Two of these make the gabled roof of a tabletop nativity stable, so 1,200 a year. The owner pushes each one on by hand, square to its 22.5° slope. It may carry 1 kg of moss.

Zero is the middle of the ridge line, on the underside; x runs down the slope and y to the back.

- The front and back walls are 3 mm thick, give or take 0.15, with inner faces at y = ±147. Their tabs are 70 mm long and 3 mm high, with nibs that make them 70.35 mm long. They sit at x = 71 and 212 in front, and at 56 and 212 behind.
- The side wall's outer face is 279 mm down the slope. The roof should shelter it.
- A 3 mm star hangs against the front edge. Its slot for this panel is 7.25 x 3.25 mm, centred at x = 6.5, with one long side in line with the underside.

The whole roof may span 540 mm. The workshop has a laser and no time for second operations.

A plain rectangle of 3 mm MDF, the same on both faces, serves either slope when turned over.

Four closed slots, 70.25 x 3.25 mm, drop over the wall tabs and grip their nibs by 0.1 mm. Being closed, they also tie the front and back walls together. They start at the walls' inner faces, so the play for thick board lies outside. As the slots follow the uneven tab spacing, a panel put on back to front will not seat.

The panel ends 291 mm down the slope, 12 mm past the side wall, and 10 mm beyond the front and back walls. The roof then spans 540 mm. Across the 294 mm between supports, 10 N gives (10 x 294 / 4) / (290 x 3² / 6) = 1.7 MPa.

A mitre would be a second operation, so the ridge edge is square and stops 1 mm short, leaving a narrow gap. A tab 7 mm wide, with nibs, stands out 2.7 mm and holds the star.

The model, in CadQuery:

```python
"""Roof panel. x runs down the slope from the ridge. Turned over, it serves the other side."""

from math import cos, radians, sin, sqrt
import cadquery as cq

T = 3  # the board, for every piece
CORNER_R = 1.5  # corners of the eaves that hands meet
PLAY = 0.25  # of a tab in its slot: room for the glue and for a board up to 3.25
GRIP = 0.1  # interference over the two nibs of a joint
NIB_R = 1
NIB_AT = 1.2  # from the root of a tab
LEAD_IN = 0.8  # chamfer at the end of a tab
STUB = T - 0.3  # reach of the star tab, which must not stand out of a thin board
DEPTH = 300
PITCH = 22.5
GABLE_SLOT = DEPTH / 2 - T + (T + PLAY) / 2  # centre line: the side walls set a gable's inner face, so the play lies outside
SPAN = 540
VERGE = 10  # overhang at each gable
RIDGE_GAP = 1  # each panel stops so far short of the ridge
SLOPE = (SPAN / 2 - T * sin(radians(PITCH))) / cos(radians(PITCH))
ROOF_TAB = 70
FRONT_ROOF_TABS = (71, 212)  # down the slope from the ridge
BACK_ROOF_TABS = (56, 212)  # spaced otherwise, so that a roof panel fits only with its star tab in front
STAR_TAB = 7  # on the front edge of each roof panel
STAR_TAB_AT = 6.5  # down the slope from the ridge


def tab(length, reach):
    """Tab that stands on the x axis and goes end first into a closed slot, with a nib on each flank."""
    flank = length / 2
    crest = (length + PLAY + GRIP) / 2
    half_nib = sqrt(NIB_R**2 - (flank - crest + NIB_R) ** 2)  # half the nib's width at the flank
    return (
        cq.Workplane("XY")
        .moveTo(-flank, 0)
        .lineTo(flank, 0)
        .lineTo(flank, NIB_AT - half_nib)
        .threePointArc((crest, NIB_AT), (flank, NIB_AT + half_nib))
        .lineTo(flank, reach - LEAD_IN)
        .lineTo(flank - LEAD_IN, reach)
        .lineTo(-flank + LEAD_IN, reach)
        .lineTo(-flank, reach - LEAD_IN)
        .lineTo(-flank, NIB_AT + half_nib)
        .threePointArc((-crest, NIB_AT), (-flank, NIB_AT - half_nib))
        .close()
        .extrude(T)
    )


panel = (
    cq.Workplane("XY", origin=(RIDGE_GAP, 0, 0))
    .box(SLOPE - RIDGE_GAP, DEPTH + 2 * VERGE, T, centered=(False, True, False))
    .edges("|Z and >X")
    .fillet(CORNER_R)
)

star_tab = (
    tab(STAR_TAB, STUB)
    .rotate((0, 0, 0), (0, 0, 1), 180)
    .translate((STAR_TAB_AT, -DEPTH / 2 - VERGE, 0))
)
panel = panel.union(star_tab)

for y, roof_tabs in ((-GABLE_SLOT, FRONT_ROOF_TABS), (GABLE_SLOT, BACK_ROOF_TABS)):
    slots = (
        cq.Workplane("XY")
        .pushPoints([(down, y) for down in roof_tabs])
        .rect(ROOF_TAB + PLAY, T + PLAY)
        .extrude(T)
    )
    panel = panel.cut(slots)

result = panel
```
